This part connects a machine's shaft to the floating nylon sleeve of a dry gear coupling. Take the shaft's end face as datum, positive along the shaft.

The shaft is 30 mm k6, with a key 8 x 7 to DIN 6885-1 from 2 to 52 mm. The sleeve has 42 straight internal grooves, module 1.75, 25 degrees, pitch circle 73.5 mm. Their flanks, carried on to that circle, are 1.82 mm apart at 11.5 mm, and widen outward by 0.6 degrees a side. Its crests are 68.3 mm across, and the grooves are open to 79.7 mm. A rib with a 66.5 mm bore closes them at 0 mm. The sleeve ends at 21.5 mm and can drift 1.5 mm either way; the rib must stop it.

Peak torque is 200 N m, with 1 degree of tilt, 0.4 mm of tooth play and 1,250 N along the shaft. Stay within 47 mm of the datum, with nothing proud. It is fitted on site with hand tools. We need 20,000 a year.

The teeth must rock 1 degree in straight grooves, so I crown their flanks to a 100 mm radius over a 20 mm width. They are 1.42 mm thick at mid-width and nearly pointed at the ends. That shape can't be pressed lengthways in a die, so the part is C45 bar, turned and then hobbed.

The ring starts at 1.5 mm, which gives the sleeve its drift before the rib stops it. Roots at 67.1 mm stay 0.6 mm under the sleeve's crests. The body and nose, at 65 mm, lie below the roots and let the hob run out.

The 30 H7 bore and the 8 x 3.3 mm keyway go right through the 42 mm length, so the keyway can be broached. Peak torque puts 12,000 N on the key, about 114 MPa on the keyway's flank if the key has round ends.

For the axial load I put an M8 screw hole over the keyway at 32 mm. The 14.2 mm of steel there gives ample thread and sinks a 12 mm screw. Its countersink starts at 27.5 mm, clear of the sleeve's furthest 23 mm.

The model, in build123d:

```python
"""Hub."""

import math
from build123d import *

module, teeth, pressure_angle = 1.75, 42, 25
pitch_d = module * teeth
tip_d, tip_end_d = 75, 74  # at mid-width, and at the pointed ends
root_d = tip_d - 4.5 * module  # close to the hub's body; the root stays straight
shift = (tip_d - pitch_d) / (2 * module) - 1  # of the profile, in modules
tooth_thickness = module * (math.pi / 2 + 2 * shift * math.tan(math.radians(pressure_angle)))
root_fillet = 0.6
backlash = 0.4  # of each mesh in its running place, taken off the hub's teeth
crown_radius = 100  # of a hub tooth's flanks along its width: they run together to a point at each end
hub_d, hub_length = 65, 42
rim_chamfer, bore_chamfer = 1.5, 1
nose_length, nose_chamfer = 1.5, 0.5
ring_width = 20
ring_middle, ring_end = nose_length + ring_width / 2, nose_length + ring_width
shoulder_fillet = 0.5
bore_d = 30
keyway_width, keyway_depth = 8, 3.3  # DIN 6885-1, JS9, for the shaft's key 8 x 7
keyway_floor = bore_d / 2 + keyway_depth
screw_d = 8
screw_z, screw_countersink = hub_length - 10, 9


def corners(sketch, *points):
    return [sketch.vertices().sort_by_distance(point)[0] for point in points]


def flank(thickness, inner_r, outer_r, turn=0):
    """Three points on the +y flank of an involute tooth that points along +x, turned by so many degrees."""
    on_pitch, points = math.radians(pressure_angle), []
    for r in (inner_r, (inner_r + outer_r) / 2, outer_r):
        here = math.acos(pitch_d / 2 * math.cos(on_pitch) / r)
        half_angle = thickness / pitch_d + (math.tan(on_pitch) - on_pitch) - (math.tan(here) - here)
        points.append(Vector(r, 0).rotate(Axis.Z, math.degrees(half_angle) + turn))
    return points


def tooth_space(side):
    """The space between a flank and its mirror image."""
    other = [Vector(p.X, -p.Y) for p in side]
    with BuildSketch(mode=Mode.PRIVATE) as space:
        with BuildLine():
            ThreePointArc(*side)
            Line(side[-1], other[-1])
            ThreePointArc(*other)
            Line(other[0], side[0])
        make_face()
    return space.sketch


r, bore_r = hub_d / 2, bore_d / 2
tip_start, tip_end = (tip_end_d / 2, nose_length), (tip_end_d / 2, ring_end)
crown = (ring_width / 2) ** 2 / (2 * crown_radius)
with BuildPart() as gap:  # narrowest at mid-width, which crowns the flanks
    for z, relief in ((nose_length, crown), (ring_middle, 0), (ring_end, crown)):
        thickness = tooth_thickness - backlash - 2 * relief
        with BuildSketch(Plane.XY.offset(z)) as space:
            add(tooth_space(flank(thickness, root_d / 2, tip_d / 2 + 0.1, turn=-180 / teeth)))
            fillet(space.vertices().group_by(Axis.X)[0], root_fillet)
    loft()
with BuildPart() as hub:
    with BuildSketch(Plane.XZ) as section:
        with BuildLine():
            Polyline(tip_end, (r, ring_end), (r, hub_length), (bore_r, hub_length),
                     (bore_r, 0), (r, 0), (r, nose_length), tip_start)
            ThreePointArc(tip_start, (tip_d / 2, ring_middle), tip_end)  # the tips are crowned too
        make_face()
        fillet(corners(section, (r, nose_length), (r, ring_end)), shoulder_fillet)
        chamfer(corners(section, (r, hub_length)), rim_chamfer)
        chamfer(corners(section, (r, 0)), nose_chamfer)
        chamfer(corners(section, (bore_r, 0), (bore_r, hub_length)), bore_chamfer)
    revolve(axis=Axis.Z)
    with PolarLocations(0, teeth, start_angle=180 / teeth):
        add(gap.part, mode=Mode.SUBTRACT)
    with BuildSketch():
        Rectangle(keyway_floor, keyway_width, align=(Align.MIN, Align.CENTER))
    extrude(amount=hub_length, mode=Mode.SUBTRACT)
    with Locations(Plane((r, 0, screw_z), z_dir=(1, 0, 0))):
        CounterSinkHole(screw_d / 2, screw_countersink / 2, r - keyway_floor, counter_sink_angle=90)

result = hub.part
```
